The touch bumper of a hotel delivery robot rides on two sprung pins. This is the pin; distances run rearward from the bumper's mounting face.
- An M4 screw from the front fixes the bumper and enters the pin by 6 mm.
- A plastic guide block fills 31 to 61 mm. Its slot is 10 mm wide and 8 mm high, with corners of 3 mm radius: it keeps the bumper level but lets it yaw by 2 degrees.
- A spring, 12 mm inside and 14 mm outside, presses against the block's front. Its fitted length is 22 mm.
- A light beam crosses at 71 mm and must be broken after 1.5 mm of travel.
- Travel ends at 5 mm, and the pin may not fall out forward.
- A hard push on one corner puts 335 N on one pin.
- 6,000 a year.

Every job here can be a diameter or a shoulder, so the pin is turned in one go from 14 mm free-cutting steel bar and zinc plated.

The 14 mm head is 9 mm long, which leaves the spring its 22 mm. Behind it, an 11.5 mm section guides the spring from inside and ends at 26 mm. Its shoulder meets the block after 5 mm and is the end stop. A push on one corner leaves the pin leaning by 2 degrees, so one edge of the shoulder lands first and may dent the plastic. The dent can't pass 11.5 × tan 2° = 0.4 mm, for then the whole shoulder bears: around the slot that is about 32 mm², on which 335 N presses with some 11 MPa, which the plastic can take.

The stem is 7.9 mm: it slides in the 8 mm height, and in the 10 mm width it can tilt by more than the 2 degrees. A groove at 61 mm takes a clip that stops against the block's rear. The tail ends at 69.5 mm, 1.5 mm before the light beam. The M4 thread is 9 mm deep.

The model, in build123d:

```python
"""Plunger."""

import math
from build123d import *

ADD = Mode.ADD
CUT = Mode.SUBTRACT
Z = Vector(0, 0, 1)
BUMPER_TRAVEL = 5
STEEL = 3
BUMPER_SEAT = 262
BLOCK_Y = -213
BLOCK_L = 30
PLUNGER_SEAT = BUMPER_SEAT - STEEL
BUMPER_SPRING = (14, 1, 31, 22)  # outside, wire, free, fitted


def outline(corners, grow=0.0):
    """A closed wire in the XY plane through corners (x, y) or (x, y, radius), grown outward."""
    points = [Vector(*c[:2]) for c in corners]
    hand = math.copysign(1, sum(a.cross(b).Z for a, b in zip(points, points[1:] + points[:1])))
    ends, edges = [], []
    for k, corner in enumerate(corners):
        come, go = (points[k] - points[k - 1]).normalized(), (points[(k + 1) % len(points)] - points[k]).normalized()
        turn = math.atan2(come.cross(go).Z, come.dot(go))
        p = points[k] + (come + go).cross(Z).normalized() * (hand * grow / math.cos(turn / 2))
        r = corner[2] + grow * math.copysign(1, turn * hand) if len(corner) > 2 and corner[2] else 0
        back = r * abs(math.tan(turn / 2))
        ends.append((p - come * back, p + go * back))
        if r:
            edges.append(Edge.make_three_point_arc(ends[-1][0], p + (go - come).normalized() * (r / math.cos(turn / 2) - r), ends[-1][1]))
    edges += [Edge.make_line(a[1], b[0]) for a, b in zip(ends, ends[1:] + ends[:1]) if (a[1] - b[0]).length > 1e-5]
    return Wire.combine(edges)[0]


def turned(profile, mode=ADD):
    """Revolves a profile of (diameter, z) about Z, in the part that is being built."""
    with BuildSketch(Plane.XZ) as sketch:
        add(Face(outline([(d / 2, *rest) for d, *rest in profile])))
    revolve(sketch.sketch, Axis.Z, mode=mode)


def groove(d, z, width):
    turned([(d, z), (20, z), (20, z + width), (d, z + width)], CUT)


def spindle(profile):
    turned([(0, profile[0][1]), *profile, (0, profile[-1][1])])


def tapped_end(size, core, thread, depth):
    turned([(0, 0), (size, 0), (size, thread), (core, thread), (core, depth), (0, depth + 0.3 * core)], CUT)


BLOCK_FACE = PLUNGER_SEAT + BLOCK_Y - BLOCK_L / 2
PLUNGER = [(14, 0), (14, BLOCK_FACE - BUMPER_SPRING[3]), (11.5, BLOCK_FACE - BUMPER_SPRING[3]), (11.5, BLOCK_FACE - BUMPER_TRAVEL), (7.9, BLOCK_FACE - BUMPER_TRAVEL), (7.9, 68.7), (6.3, 69.5)]
PLUNGER_GROOVE, PLUNGER_TAP = (6, BLOCK_FACE + BLOCK_L, 0.75), (4, 3.3, 9, 11)

with BuildPart() as part:
    spindle(PLUNGER)
    groove(*PLUNGER_GROOVE)
    tapped_end(*PLUNGER_TAP)

result = part.part
```
